A gel imaging cabinet has a dark chamber in front and a vented electrics bay behind. This wall parts them and must pass no light.

It fits between steel side walls 505 mm apart, from the floor at 11.5 mm to the roof at 680 mm above the bench. The bay behind is about 45 mm deep.

Positions are (sideways from the middle, plus towards the door's hinges; height above the bench):

- white table: two friction hinges of 1.2 N m at ±110, each with two M4 screws 25 apart, at 230
- power supply: M3 screws, 62 wide × 74 high, centred on (−40, 170)
- control board: six M3, at −5, 60 and 125, heights 355 and 445
- M16 glands: (−205, 530), (−205, 565), (−205, 600), (40, 195)
- M16 sockets: (−205, 400), (50, 560)
- four M4 earth studs: −190 to −115, at 160

Quantity: 300 a year.

Supply, control board and cable passages share one folded sheet, so the wall can be cut with all its holes in one laser run. It is 1.5 mm DC01 steel, welded to walls, floor and roof and then powder coated with the earth seats masked.

The sheet is 505 mm wide and 668.5 high, the full opening. Both upright edges turn back 18 mm. These flanges stiffen the long edges and lap the side walls for welding. They point into the bay, where 45 mm is free, and leave the chamber's face flat for the white table.

The seams to walls, floor and roof are welded all along, as stitches would leak light. That leaves the holes, so each is filled by what it holds. Glands and sockets share one thread size and get six 16.2 mm holes. The board's standoffs are clinched into 4.2 mm holes and the earth studs into 4 mm ones. Screws close the 4.5 mm holes of the table's hinges and the 3.4 mm holes of the supply. There are no vents in this wall.

The model, in build123d:

```python
"""Bulkhead. The chamber's back wall; the electrics hang behind it."""

import math
from build123d import *

WIDTH, DEPTH, TOP, FOOT_H, LEAN = 508, 381, 683, 10, 7
REAR = 201
T = 1.5
THIN = 1
THICK = 2
ROOF_T = 3
BULKHEAD_X = 154
LINTEL_Z = 418
DOOR_T = 26
KNUCKLE = 7
TRAY_Z = 76
CASE_H = 130
PANEL_T = 6
BARREL, TABLE_DROP, BUFFER_H, TABLE_HINGE_PITCH = 11, 2, 14, 25
BOARD_HOLES = (130, 90)
STANDOFF_L = 10
M3_CLEAR = 3.4
M4_CLEAR = 4.5
CLINCH_M3 = 4.2
INSIDE = WIDTH / 2 - T
FLOOR_Z = FOOT_H + T
CEILING = TOP - ROOF_T
COS = math.cos(math.radians(LEAN))
FRAME_X = DOOR_T + KNUCKLE
FRONT_X = REAR - DEPTH - FRAME_X / COS
CASE_Z = TRAY_Z + T + FOOT_H
LID_Z = CASE_Z + CASE_H + THIN  # top of the UV lamp case in the chamber, on which the lowered white table rests
PANEL_Z = -THICK - PANEL_T
PIN_Z = LID_Z + BUFFER_H - PANEL_Z + TABLE_DROP
X, Y, Z = Vector(1, 0, 0), Vector(0, 1, 0), Vector(0, 0, 1)


def place(origin, way, along=None):
    return Location(Plane(origin, x_dir=along, z_dir=way))


def moved(places, rise=0, frame=Location(), flip=False):
    """The same places in another frame, raised along their own axes and perhaps turned over."""
    return [frame * p * Pos(0, 0, rise) * Rot(180 * flip, 0, 0) for p in places]


def grid(xs, ys, z=0, way=Z):
    return [place((x, y, z), way, X) for x in xs for y in ys]


def both(size):
    return -size / 2, size / 2


FRONT = Pos(FRONT_X, 0, FOOT_H) * Rot(0, LEAN, 0)
CASE = Pos(0, 0, CASE_Z)
LID = Pos(0, 0, LID_Z)
TABLE_HINGES_Y = both(220)
SUPPLY = place((BULKHEAD_X + T, -40, 170), X, -Z)
BOARD = place((BULKHEAD_X + STANDOFF_L, 60, 400), X, Y)
GLANDS = [place((BULKHEAD_X + T, y, z), X) for y, z in ((-205, 600), (40, 195), (-205, 565), (-205, 530))]  # for the loom, the table, the pilot lamp and the interlock's mains pair
DECK_SOCKET, UV_SOCKET = place((BULKHEAD_X, 50, 560), -X, Y), place((BULKHEAD_X, -205, 400), -X, Y)
EARTHS = {  # a stud for each end of each earth lead; host: its frame, its thickness, places
    "Bulkhead": (Location(), T, [place((BULKHEAD_X + T, y, 160), X, -Z) for y in (-190, -165, -140, -115)]),
    "Rear cover": (Location(), T, [place((REAR, -100, 130), -X, -Z)]),
    "UV case": (CASE, T, [place((108, y, T), Z, Y) for y in (-70, 90)]),
    "Top frame": (LID, THIN, [place((113, 155, -THIN), -Z, -X)]),
    "Front frame": (FRONT, T, [place((FRAME_X + T, 190, LINTEL_Z + 12), X, -Z)]),
    "Door liner": (FRONT, THICK, [place((DOOR_T, 170, 385), X, -Z)]),
}
TABLE_SCREWS = [place((-BARREL / 2, y + dy, TABLE_DROP - TABLE_HINGE_PITCH / 2), X) for y in TABLE_HINGES_Y for dy in both(TABLE_HINGE_PITCH)]
WALL_SCREWS = [place((BULKHEAD_X, p.position.Y, PIN_Z - TABLE_HINGE_PITCH / 2), -X) for p in TABLE_SCREWS]
SUPPLY_HOLES = grid(both(74), both(62), 0, -Z)
BOARD_SCREWS = grid((0, *both(BOARD_HOLES[0])), both(BOARD_HOLES[1]))


def bent(plane, points, t, length):
    """Sheet whose middle follows the points, with an inside radius of its thickness."""
    with BuildPart() as sheet:
        with BuildSketch(plane):
            with BuildLine():
                FilletPolyline(*points, radius=1.5 * t)
            trace(line_width=t)
        extrude(amount=length / 2, both=True)
    return sheet.part


def channel(plane, width, height, t, length):
    side = (width - t) / 2
    return bent(plane, [(-side, height), (-side, t / 2), (side, t / 2), (side, height)], t, length)


def drills(places, d, reach=4):
    return [p * Solid.make_cylinder(d / 2, 2 * reach, Plane.XY.offset(-reach)) for p in places]


def stud_holes(host):
    return drills(EARTHS[host][2], 4)


with BuildPart() as wall:
    add(channel(Plane((BULKHEAD_X, 0, (FLOOR_Z + CEILING) / 2), x_dir=Y, z_dir=-Z), 2 * INSIDE, 18, T, CEILING - FLOOR_Z))
    add(drills(WALL_SCREWS, M4_CLEAR) + drills(moved(SUPPLY_HOLES, frame=SUPPLY), M3_CLEAR) + drills(moved(BOARD_SCREWS, -STANDOFF_L, BOARD), CLINCH_M3), mode=Mode.SUBTRACT)
    add(drills([*GLANDS, DECK_SOCKET, UV_SOCKET], 16.2) + stud_holes("Bulkhead"), mode=Mode.SUBTRACT)

result = wall.part
```
